- Lets the operator park a hanging gripper so that it can't turn: at least 150 N m.
- Fixed under a round aluminium housing, 126 across, with six M6 threads on a 108 circle. The housing's lower end is open, with a 65 x 90 shaft seal in it.
- A 65 shaft comes down through the middle and turns with the gripper.
- One caliper rides round with the gripper. It presses 2100 N on two pads of 30, friction 0.4. Their centres are 17 inside the disc's rim, and its body reaches 52 inside the rim, on both faces.
- Released pads stand 8 apart and need 1 of air on each side.
- Dusty air, no oil. 40 a year.

Torque alone would ask for little. One caliper gives 1680 N, so 150 N m needs the pads at a radius of 89 and a disc of about 213. What decides is the caliper's body, which has to circle the housing without touching it: 63 + 52 = 115 of radius. I take 120, a disc of 240. The body clears by 5 and the brake holds 173 N m.

The pads' gap leaves 6 for the thickness. Six M6 screws at 54 radius carry about 530 N each, which their clamping takes by friction.

The bore is 67. It clears the shaft by 1 all round and closes the housing's end, so the seal can't drop out and needs no retaining ring.

Steel suits the pads better than the housing's own aluminium would, and a worn disc can be changed. It is laser-cut from S235 and zinc-plated.

CAD program (build123d, mm):

```python
"""Swivel disc."""

from math import cos, radians, sin
from build123d import *

CLEAR = {5: 5.5, 6: 6.6, 8: 9, 10: 11, 12: 13, 16: 18, 20: 22}
SWIVEL_SEAL = (65, 90, 10)
DISC_T, DISC_SCREWS = 6, 6
SWIVEL_DISC = (240, 108)
STEM_D = SWIVEL_SEAL[0]


def turned_by(point, angle):
    a = radians(angle)
    return point[0] * cos(a) - point[1] * sin(a), point[0] * sin(a) + point[1] * cos(a)


STANDING = (Align.CENTER, Align.CENTER, Align.MIN)


def circle_of(d, count, start=0):
    return [turned_by((d / 2, 0), start + 360 * k / count) for k in range(count)]


def annulus(d, bore):
    with BuildSketch() as sketch:
        Circle(d / 2)
        Circle(bore / 2, mode=Mode.SUBTRACT)
    return sketch.sketch


def boss(d, z0, z1, places=((0, 0),), mode=Mode.ADD):
    """A round boss from z0 to z1 at each place."""
    with Locations(*places):
        with Locations((0, 0, z0)):
            Cylinder(d / 2, z1 - z0, align=STANDING, mode=mode)


def drill(d, places=((0, 0),), depth=None):
    """Holes right through, or so deep under each place."""
    boss(d, -(depth or 2000), 0 if depth else 2000, places, Mode.SUBTRACT)


with BuildPart() as disc:
    extrude(annulus(SWIVEL_DISC[0], STEM_D + 2), DISC_T)
    drill(CLEAR[6], circle_of(SWIVEL_DISC[1], DISC_SCREWS))

result = disc.part
```
